The battery bay of an outdoor robot is closed by a lift-off cover, which two latches and two hand screws pull down. This part keeps water out between deck and cover.
- The deck is flat, with an opening of 258 × 208 mm and corners of radius 10.
- The cover's underside has a recess 2 mm deep, which reaches 9 mm past the opening all round, with corners of radius 19. Beyond it, metal meets metal.
- Batteries pass through the opening, so nothing may hang into it.
- The cover comes off at every battery change, and the seal must stay in place.
- IP65, −20 to 60 °C.
- One per robot, 60 a year.

Metal contact fixes the closed gap at 2 mm, so the latches cannot crush the seal and its free thickness sets the squeeze. I choose closed-cell foam 3 mm thick, pressed down by a third. That takes up an uneven deck at hand-latch force.

The ring is 8 mm wide. Its inner edge follows the opening exactly, so a battery does not catch on it. Its outer edge, 274 × 224 mm with corners of radius 18, stays 1 mm inside the recess, which gives the foam room to spread and the cover room to be set down slightly off.

It is laser cut from sheet in one piece, so there is no joint to leak. An adhesive back holds it on the deck when the cover is lifted away.

The part in FreeCAD (millimetres):

```python
"""Cover gasket."""

import FreeCAD as App
import Part
from FreeCAD import Vector

DECK_OPENING = (-256, 2, -104, 104)


def oblong(u0, u1, v0, v1, height, r, grow=0):
    box = Part.makeBox(u1 - u0 + 2 * grow, v1 - v0 + 2 * grow, height, Vector(u0 - grow, v0 - grow, 0))
    corners = [e for e in box.Edges if abs(e.Vertexes[0].Z - e.Vertexes[-1].Z) > 1e-6]
    return box.makeFillet(r, corners)


def make_cover_gasket():
    p = oblong(*DECK_OPENING, 3, 18, 8)
    return p.cut(oblong(*DECK_OPENING, 3, 10))


result = make_cover_gasket()
Part.show(result)
```
